Each cable terminal of our 125 A breaker needs a washer that spreads the bolt's force over a copper lug. There are four terminals in a breaker, so we need 800,000 a year.

From the bolt's axis, in mm:

- Bolt: M8, tightened to 10 N m.
- Spring washer, on top: 12.7 outside diameter.
- Lug, underneath: up to 16 wide, with an 8.4 hole.
- Pocket round the lug: 16.2 wide.
- Opening above, through which the washer is fitted: 14.4 wide, inner wall 6.7 from the axis, end of the case 7.2 from it on the other side. The two corners at the inner wall are rounded to 2.3.

The washer should not spin with the bolt and drag the lug round. It works indoors and gets warm with the terminal.

At 10 N m an M8 bolt pulls about 10 / (0.2 × 0.008) = 6,250 N. Under the spring washer alone, that would press on the lug with 6,250 / 71 = 88 MPa. A plate of 14 × 13.2 mm has about 125 mm² round its hole and brings this down to 50 MPa on average.

The plate nearly fills the opening it is fitted through, with 0.2 mm to spare at each side and 0.1 mm at the inner wall. Being rectangular, it also cannot spin. Its corners, rounded to 2.3 mm, reach 8.7 mm from the bolt's axis, while the pocket's walls stand 8.1 mm away.

Those corners have the same radius as the opening's inner corners and clear them by at least 0.1 mm. Sharper ones would catch: rounded to 1.5 mm, they would overlap the opening's by 0.12 mm with the plate centred on the bolt, and it would pass only if pushed about 0.2 mm toward the end of the case.

The hole is 8.4 mm, the same as the lug's. The part is flat, so it is stamped from 1.2 mm DC01 steel strip, which suits 800,000 a year, then tumbled and zinc-plated against rust.

The part in build123d (millimetres):

```python
"""Clamp washer."""

from build123d import *

DRAFT = 0.5
POCKET_X = 7.2
WASHER_T = 1.2
SUB = Mode.SUBTRACT


def drafted(plan, h0, h1, mode=Mode.ADD, taper=DRAFT):
    """A plan view, extruded from h0 and narrowing toward h1."""
    start, solids = Plane.XY.offset(h0), []
    for face in plan.faces():
        solid = Solid.extrude(start * face, (0, 0, h1 - h0))
        walls = solid.faces().filter_by(lambda wall: abs(wall.normal_at().Z) < 0.5)
        solids.append(solid.draft(walls, start, taper if h1 > h0 else -taper) if taper else solid)
    add(solids, mode=mode)


def block(xs, us, h0, h1, radius=0, mode=Mode.ADD, taper=DRAFT):
    with BuildSketch() as plan, Locations((sum(xs) / 2, sum(us) / 2)):
        size = abs(xs[1] - xs[0]), abs(us[1] - us[0])
        RectangleRounded(*size, radius) if radius else Rectangle(*size)
    drafted(plan.sketch, h0, h1, mode, taper)


def post(places, d, h0, h1, mode=Mode.ADD, taper=DRAFT):
    with BuildSketch() as plan, Locations(*places):
        Circle(d / 2)
    drafted(plan.sketch, h0, h1, mode, taper)


def about(middle, half):
    return middle - half, middle + half


with BuildPart() as part:
    block(about(0, POCKET_X - 0.2), about(0, 6.6), 0, WASHER_T, 2.3, taper=0)  # rounded like the opening's inner corners
    post([(0, 0)], 8.4, 0, WASHER_T, SUB, 0)

result = part.part
```
